Each side of our pool robot has a toothed belt that goes on slack. Your part carries the idler that tightens it, and is set once at assembly.

Origin: the middle of the top face of a pad on the motor block. x toward the tail, y outboard, z up.

- The pad is 28 long in x and 8.6 wide, with a 3.3 pilot for a 4.2 screw at the origin. The block's roof lies 10 below its top.
- The idler is a roller 24 across and 14 wide, on a knurled pin 4 × 20. Its axis runs along y, with its middle at y = 19.7, z = -31.1. It must shift by 11 each way in x.
- The block's side wall stands at y = 7, the hull's at about y = 34.
- At peak the belt pushes the idler up with 35 N, of which 7 N acts toward the tail.

It lives in pool water. 60,000 a year.

The idler hangs beside the pad and well below it, so the part is a plate on the pad with a fork reaching down past the block's wall. Glass-filled PBT keeps its shape under a steady clamp load in water, and it moulds in one piece.

The plate is 3.4 mm thick. A slot 4.6 mm wide gives the screw 11 mm each way. A rail under the plate runs along the pad's outer side with 0.15 mm of play, so the fork can't twist as the screw is tightened.

The weak place is beside the slot, where two bridges of 3.7 mm remain. The belt's moment is 35 × 19.7 = 690 N mm, which gives 690/(7.4 × 3.4²/6) = 48 MPa with the screw in the middle of its slot. That is under half of the material's strength, some 130 MPa. With the screw at an end of the slot, though, the bridge beside it carries nearly all: 690/(3.7 × 3.4²/6) = 97 MPa, about three quarters of the strength and too much for a belt that pulls for years. Before the part is made, the plate must grow by 4 mm at each end, to 42 mm; bridges of 7.7 mm bring this down to 47 MPa.

The two cheeks are 3.5 mm thick at the plate, 2.9 mm at the pin, and stand close to the roller's faces, the inner one 2 mm clear of the block. The pin is pressed into 3.96 mm holes in both.

The model, in FreeCAD:

```python
"""Belt tensioner. The brief's origin lies at (0, 117.5, 116) here, with the idler in the middle of its travel."""

import math
import FreeCAD as App
import Part
from FreeCAD import Vector

SIDES = (-1, 1)
BODY_SCREW = (4.2, 3.3, 4.6, 8.6)
IDLER, IDLER_TRAVEL = (119, 84.9), 11  # x, z; how far it slides each way
TENSIONER_SCREW_Y = 117.5
TENSIONER_Z = 116
TENSIONER_FOOT = 3.4
PULLEY_Y = 131.2
PULLEY_WIDTH = 12
BELT_Y = PULLEY_Y + PULLEY_WIDTH / 2
TAIL_ROLLER_WIDTH = 14
TAIL_PIN_D = 4


def oblong(u0, u1, v0, v1, z, radius=0):
    """A closed rectangular wire at height z, with rounded corners if a radius is given."""
    if not radius:
        return Part.makePolygon([Vector(u0, v0, z), Vector(u1, v0, z), Vector(u1, v1, z), Vector(u0, v1, z), Vector(u0, v0, z)])
    centres = [(u1 - radius, v0 + radius), (u1 - radius, v1 - radius), (u0 + radius, v1 - radius), (u0 + radius, v0 + radius)]
    arcs = []
    for k, (u, v) in enumerate(centres):
        angles = [math.radians(90 * k - 90 + turn) for turn in (0, 45, 90)]
        arcs.append([Vector(u + radius * math.cos(a), v + radius * math.sin(a), z) for a in angles])
    edges = []
    for k, points in enumerate(arcs):
        edges.append(Part.Arc(*points).toShape())
        edges.append(Part.makeLine(points[2], arcs[(k + 1) % 4][0]))
    return Part.Wire(edges)


def prism(u0, u1, v0, v1, start, end, radius=0, draft=0.0):
    """An oblong drawn out from start to end along z, narrowing by the draft in degrees."""
    inset = abs(end - start) * math.tan(math.radians(draft))
    first = oblong(u0, u1, v0, v1, start, radius)
    last = oblong(u0 + inset, u1 - inset, v0 + inset, v1 - inset, end, radius and radius - inset)
    return Part.makeLoft([first, last], True, True)


# A fork for the idler, the same roller as those at the robot's tail. It slides along its pad on the block: toward the nose the belt tightens.
y, top, half = TENSIONER_SCREW_Y, TENSIONER_Z + TENSIONER_FOOT, IDLER_TRAVEL + 6
inner, outer = (BELT_Y + way * (TAIL_ROLLER_WIDTH / 2 + 1.9) for way in SIDES)

tip = IDLER[1] - 5.5
profile = [(-half + 2, top - 1), (-5, tip), (5, tip), (half - 2, top - 1), (-half + 2, top - 1)]
cheek = Part.Face(Part.makePolygon([Vector(x, inner - 10, z) for x, z in profile])).extrude(Vector(0, outer - inner + 20, 0))
tip_edges = [e for e in cheek.Edges if abs(e.CenterOfMass.z - tip) < 0.01 and abs(abs(e.CenterOfMass.x) - 5) < 0.01]
cheek = cheek.makeFillet(4.5, tip_edges)

foot = prism(-half, half, y - BODY_SCREW[3] / 2, outer + 2.2, TENSIONER_Z, top, radius=2, draft=1)
cheeks = [cheek.common(prism(-half, half, v - 1.75, v + 1.75, top - 1, IDLER[1] - 7, draft=0.55)) for v in (inner, outer)]
rib = prism(2 - half, half - 2, y + BODY_SCREW[3] / 2 + 0.15, y + BODY_SCREW[3] / 2 + 2.2, TENSIONER_Z + 1, TENSIONER_Z - 3, draft=1)
slot = prism(-IDLER_TRAVEL - 2.3, IDLER_TRAVEL + 2.3, y - 2.3, y + 2.3, TENSIONER_Z - 1, top + 1, radius=2.2, draft=-1)
tensioner_pin_hole = Part.makeCylinder((TAIL_PIN_D - 0.04) / 2, 24, Vector(0, BELT_Y - 12, IDLER[1]), Vector(0, 1, 0))

fork = foot.fuse(cheeks[0]).fuse(cheeks[1]).fuse(rib)
fork = fork.cut(slot).cut(tensioner_pin_hole)

result = fork
Part.show(result)
```
